A recovery winch pulling 26.7 kN sits on a tray behind a vehicle's rear plate. Heights count from the winch's feet, y from the rear plate's face (rearward negative) and x from the centreline. The feet take M8 bolts at x = ±71, y = −62 and −138. A roller fairlead, 146 x 54, stands upright with its back at y = −170 and its middle 27 high, held by M8 bolts at x = ±62. The 6 mm rope leaves the drum 36 to 49 high at y = −100, anywhere across the fairlead's 100 mm opening, and passes the rollers 24 to 30 high at y = −189. It must touch nothing before them. Steel side cheeks stand at x = ±84, 12 high at their lowest, and carry the tray, which is welded to them and to the rear plate. The tray gets wet and muddy. Sixty a year.

Winch and fairlead have to stay in line, so one bent sheet carries both: a floor under the feet and a 60 mm lip for the fairlead. It is 5 mm S355, laser-cut, with one bend of 6 mm inside radius.

The floor is 168 mm wide and fills the space between the cheeks. Where two bolt holes and two drains lie side by side, 118 mm remain, so a straight pull gives 26.7 kN / (118 × 5) = 45 MPa of tension. The rope also pulls up to 49 mm above the feet, which lifts the two bolts at y = −62 with 26.7 × 49 / 76 = 17.2 kN together; with the rope at one end of the drum, most of that can fall on one bolt. Held at its edges, the floor gives way round a bolt only at about 4π × 355 × 5² / 4 = 27.9 kN, so it holds even if one bolt takes it all.

The lip needs a window for the rope. From the drum's highest line to the rollers, the rope's top edge is about 38 mm up where it meets the lip; from the lowest, its underside is about 23 mm up. The window is 104 x 22 mm and spans 20 to 42 mm, so the rope runs clear. It leaves 5.5 mm of metal to each 9 mm fairlead hole.

Rear plate, cheeks and lip close the floor in, and without a drain water and mud would stand up to 12 mm deep round the winch's feet. Two 16 mm holes at x = ±40, y = −140 let them out. They are clear of feet and bend, and lie 84 mm from the bolts that the rope lifts.

CAD program (OpenSCAD, mm):

```openscad
// Winch tray.
//
// x and y are the brief's; z counts from the ground, and the winch's feet stand at z = 478.

$fn = 96;

PLATE = 5;  // the sheet's thickness
PLATE_R = 6;  // its inside bend radius
WINCH_Y = -100;
WINCH_Z = 553;
WINCH_FOOT = 75;
WINCH_BOLTS = [for (x = [-71, 71], y = [-38, 38]) [x, y]];
TRAY_X = 84;
TRAY_L = 170;
TRAY_LIP = 60;
DRAINS = [for (x = [-40, 40]) [x, -140]];  // let water and mud out from between the winch's feet
DRAIN_D = 16;
FAIRLEAD_Z = 505;
FAIRLEAD_BOLT_X = 62;
ROPE_D = 6;
ROPE_WINDOW = [104, 22];  // in the tray's lip: the rope runs clear to the rollers from every layer and both ends of the drum
ROPE_WINDOW_Z = FAIRLEAD_Z + 4;
CLEAR_8 = 9;
SIDES = [1, -1];  // right, left
eps = 0.01;

low = WINCH_Z - WINCH_FOOT - PLATE;

function arc(centre, r, from, to, steps = 24) =
    [for (i = [0:steps]) let (a = from + (to - from) * i / steps) centre + r * [cos(a), sin(a)]];

// Section of the bent sheet, y across and z up.
module section() {
    bend = [-TRAY_L + PLATE + PLATE_R, low + PLATE + PLATE_R];
    polygon(concat(
        [[0, low + PLATE], [0, low]],
        arc(bend, PLATE_R + PLATE, 270, 180),
        [[-TRAY_L, low + TRAY_LIP], [-TRAY_L + PLATE, low + TRAY_LIP]],
        arc(bend, PLATE_R, 180, 270)
    ));
}

// A round hole through the tray's floor.
module floor_hole(x, y, d) {
    translate([x, y, low - eps])
        cylinder(d = d, h = PLATE + 2 * eps);
}

// Rope window and fairlead bolts, x across and z up.
module lip_openings() {
    translate([0, ROPE_WINDOW_Z])
        offset(r = ROPE_D / 2)
            square(ROPE_WINDOW - [ROPE_D, ROPE_D], center = true);
    for (side = SIDES)
        translate([side * FAIRLEAD_BOLT_X, FAIRLEAD_Z])
            circle(d = CLEAR_8);
}

difference() {
    rotate([90, 0, 90])
        linear_extrude(height = 2 * TRAY_X, center = true)
            section();
    for (p = WINCH_BOLTS)
        floor_hole(p[0], WINCH_Y + p[1], CLEAR_8);
    for (p = DRAINS)
        floor_hole(p[0], p[1], DRAIN_D);
    translate([0, -TRAY_L + PLATE + eps, 0])
        rotate([90, 0, 0])
            linear_extrude(height = PLATE + 2 * eps)
                lip_openings();
}
```
